- Drive wheel body for a floor robot; a rubber tyre, 65 outside and 15 wide, is moulded onto it afterwards.
- Datum: the gear case's face on the wheel's side, distances toward the robot's middle.
- Case: 38 in diameter round the axle, and runs on to one side over the gears; there a gear pin's boss, 4.8 in diameter and 20.4 from the axle, stands out to 3.7, inside the wheel's rim.
- Bearing: a bearing ring on the case, 23 in diameter, stands out to 5; the bearing's inner ring, 10 to 12.9 in diameter, ends there too.
- Drive: a hexagon, 7.5 across flats, from 4.9 to 11.5, with a pilot hole for a 2.9 mm screw in its end.
- The tyre runs from 1 to 16; the next wall is at 18.2.
- Carries 20 N; torque peaks at 0.8 N m.
- Pet hair must be kept from the bearing.
- Two per robot, 120,000 a year.

The bearing ring takes up the first 5 mm, so the wheel is a dish that reaches over it. Its rim starts 1 mm from the gear case, but that does not keep hair from the bearing: round the axle the case is only 38 mm across and the dish's mouth 51 mm, so most of the way round a gap of about 6.5 mm stands open. So the web carries a collar round the bearing ring, 24 mm inside and 27 mm outside at its mouth, which ends 1 mm from the case; it overlaps the ring by 4 mm, with a gap of 0.5 mm all round. Hair that gets into the dish winds onto the collar, not onto the hub beside the bearing. The gear pin's boss begins 18 mm from the axle, and clears the collar by over 4 mm.

The rim is 55 mm across, so the tyre gets 5 mm of rubber. The web is 2 mm thick with six ribs, set deep enough that the screw's head ends 2 mm short of the next wall.

The hub's hexagon is 7.65 mm across, an easy push fit. The flats are pressed near their edges, where the force, square to the flat, has a lever of only about 2 mm round the axis, so at 0.8 N m the six share about 400 N (0.8 / 0.002 m), or 10 N per mm of length. ABS bears that: on a strip only 0.5 mm wide it makes 20 MPa, about half the yield stress. The hexagon ends 0.2 mm short of the web, so the screw clamps the hub against the bearing's inner ring and leaves no end play. Walls have 1.2° of draft, the hexagon 0.7°, and the gate sits on the rim's edge, under the tyre.

The model, in CadQuery:

```python
"""Wheel. Drawn along z, its axis. z = 0 lies 1.8 inside the gear case, behind the face that is the brief's datum;
the wheel lies toward -z, so a distance d from that face is at z = -1.8 - d."""

import math
import cadquery as cq

WALL = 2
DRAFT = 0.7
STEEP = 1.2
CLEAR = 3.3

RIM_D = 55
WHEEL_X0 = 103
WHEEL_X1 = 118
CASE_X0 = 119
CASE_FLOOR = 120.8

HUB_HEX, HUB_END = 7.5, -13.3

z0, z1, web = WHEEL_X0 - CASE_FLOOR, WHEEL_X1 - CASE_FLOOR, HUB_END - 0.2
hub_top = CASE_X0 - CASE_FLOOR - 5
rib_r0, rib_r1 = 5.5, RIM_D / 2 - 1.5

outer = cq.Workplane("XY", origin=(0, 0, z1))
inner = cq.Workplane("XY", origin=(0, 0, z0))
floor = cq.Workplane("XY", origin=(0, 0, web))

wheel = (
    outer.circle(RIM_D / 2).extrude(z0 - z1, taper=STEEP)
    .cut(outer.circle(RIM_D / 2 - WALL).extrude(web - z1, taper=STEEP))
    .cut(inner.circle(RIM_D / 2 - WALL - 0.3).extrude(web - WALL - z0, taper=STEEP))
)

# collar round the case's bearing ring, against hair
wheel = (
    wheel.union(outer.circle(27 / 2).extrude(web - z1, taper=-STEEP))
    .cut(outer.circle(24 / 2).extrude(web - z1, taper=STEEP))
)

# hub and ribs
wheel = wheel.union(floor.circle(12.4 / 2).extrude(hub_top - web, taper=STEEP)).union(
    floor.polarArray((rib_r0 + rib_r1) / 2, 0, 360, 6)
    .rect(rib_r1 - rib_r0, 1.3)
    .extrude(3, taper=STEEP)
)

# hexagon socket and screw hole
wheel = wheel.cut(
    cq.Workplane("XY", origin=(0, 0, hub_top))
    .polygon(6, 2 * (HUB_HEX + 0.15) / math.sqrt(3))
    .extrude(web - hub_top, taper=DRAFT)
).cut(inner.circle(CLEAR / 2).extrude(z1 - z0))

result = wheel
```
